A toothed disc drives a rubber track by lugs along the track's middle. To each side of the disc, the track's smooth inner face needs a round support.

All distances are from the disc's middle plane:
- The disc is 34 mm wide and has four 6.6 mm through-holes on a 122 mm circle.
- The track's inner face runs at a radius of 90 mm, out to 62.5 mm.
- On one side a hub flange of 88 mm diameter reaches 27 mm.
- On the hull side a bearing housing of 76 mm diameter comes as close as 24 mm.
- One part must suit both sides.
- The track presses each support inward with up to 770 N.
- It runs wet and gritty, against rubber. Low mass is wanted.

The yearly quantity is 400.

Both sides of the disc have something in the middle, so the support is a dished ring. I turn it from nylon tube, which doesn't corrode and needs no coating that the rubber could wear off.

The outside is 180 mm in diameter, level with the track's inner face. It runs from 17 to 54 mm off the middle plane and so carries most of the track's width. An 11 mm web bolts to the disc through four 6.6 mm holes. Its 100 mm bore clears the 88 mm hub flange and the 76 mm housing, and leaves room for broad washers under the screws.

Beyond the web the ring is hollowed to 156 mm, which leaves a 12 mm wall. The part weighs about 0.4 kg; in steel it would weigh 2.8 kg.

The model, in CadQuery:

```python
"""Sprocket rim."""

import cadquery as cq

WHEEL_W = 108
WHEEL_GROOVE = 34
SPROCKET_R = 90
SPROCKET_W = WHEEL_GROOVE
RIM_PCD = 122
RIM_WEB = 28
RIM_BORE = 100
RIM_RECESS = 156

result = (
    cq.Workplane("XZ")
    .polyline([
        (SPROCKET_R, SPROCKET_W / 2),
        (SPROCKET_R, WHEEL_W / 2),
        (RIM_RECESS / 2, WHEEL_W / 2),
        (RIM_RECESS / 2, RIM_WEB),
        (RIM_BORE / 2, RIM_WEB),
        (RIM_BORE / 2, SPROCKET_W / 2),
    ])
    .close()
    .revolve(360, (0, 0, 0), (0, 1, 0))
    # each square outer corner chamfered, but not the inner corner of the recess
    .edges("%CIRCLE")
    .filter(lambda e: not (abs(e.radius() - RIM_RECESS / 2) < 0.01 and abs(e.Center().z - RIM_WEB) < 0.01))
    .chamfer(1)
    # screw holes through the web
    .copyWorkplane(cq.Workplane("XY", origin=(0, 0, RIM_WEB)))
    .polarArray(RIM_PCD / 2, 45, 360, 4)
    .hole(6.6, RIM_WEB - SPROCKET_W / 2)
)
```
